Design the washable wiper of a window robot, which is held on the glass by suction. Sizes are from the robot's centre, with x along its travel.

- It lies under a plate 207 mm square, whose underside is 3 mm above the glass and floats 2 mm up and 1 mm down.
- Four strips of hook tape on the plate hold it, each 96 × 14 mm: centred at (±84, 0) along y, and at (37, 66.5) and (-37, -66.5) along x.
- Air is drawn through an opening of 123.8 × 100.8 mm in the plate, and the tank's two fillers are reached there. The wiper also seals round that opening.
- Rubber tracks 15 mm wide touch the glass at y = ±86.5; their ends reach x = ±45.
- Rollers of 23 mm turn at (±96, ±96) and run along window frames. The strip left beside a straight frame may be 5 mm at most.
- It is pressed on with about 31 N.
- One comes with each robot, 100,000 a year. The user changes it without tools.

This piece wipes and seals at once, so it should be one unbroken ring with as much width as the neighbours leave. Microfibre laminate 3 mm thick fills the gap under the plate, and its looped back clings to the hook tape. A flat outline in fabric is cut on a steel-rule die.

The rollers touch a frame at 96 + 11.5 = 107.5 mm. I make the cloth 210 mm square, which leaves a strip of 2.5 mm and stays clear of the frame. The corners are cut out concentric with the rollers at a radius of 17.4 mm, 5.9 mm off their flanges.

The opening is 123 × 100 mm with corners of 5.5 mm, so the cloth covers the plate's inner edge by 0.4 mm. Each track gets a notch 90 mm long that is open to the outside and starts at y = 75, 4 mm inside the belt. Cloth before and behind the notch still reaches the edge and wipes the belt's lane. The outer points are rounded by 3 mm.

The model, in CadQuery:

```python
"""Cloth."""

import cadquery as cq

HALF = 103.5
CLOTH_HALF, CLOTH_T, OPENING, OPENING_R = 105, 3, (123, 100), 5.5
NOTCH_X = 45
NOTCH_Y = 75
CLOTH_CORNER_R = 17.4
CORNER = 96


def slab(x0, x1, y0, y1, r, signs=((1, 1),)):
    x, y = (x0 + x1) / 2, (y0 + y1) / 2
    return (
        cq.Workplane("XY")
        .pushPoints([(sx * x, sy * y) for sx, sy in signs])
        .rect(x1 - x0, y1 - y0)
        .extrude(CLOTH_T)
        .edges("|Z")
        .fillet(r)
    )


def corner_notches(r):
    """The four corner cut-outs, each concentric with its roller."""
    low, high = CORNER - r, HALF + 2 * r
    return slab(low, high, low, high, r, ((1, 1), (-1, 1), (-1, -1), (1, -1)))


SIDES = ((1, 1), (1, -1))


def opening():
    return slab(-OPENING[0] / 2, OPENING[0] / 2, -OPENING[1] / 2, OPENING[1] / 2, OPENING_R)


def on_rim(edge):
    center = edge.Center()
    return max(abs(center.x), abs(center.y)) > CLOTH_HALF - 0.01


def make_cloth():  # its pile and bound edge are drawn smooth
    return (
        cq.Workplane("XY")
        .rect(2 * CLOTH_HALF, 2 * CLOTH_HALF)
        .extrude(CLOTH_T)
        .cut(corner_notches(CLOTH_CORNER_R))
        .cut(slab(-NOTCH_X, NOTCH_X, NOTCH_Y, CLOTH_HALF + 5, 2.5, SIDES))
        .edges("|Z")
        .filter(on_rim)
        .fillet(3)
        .cut(opening())
    )


result = make_cloth()
```
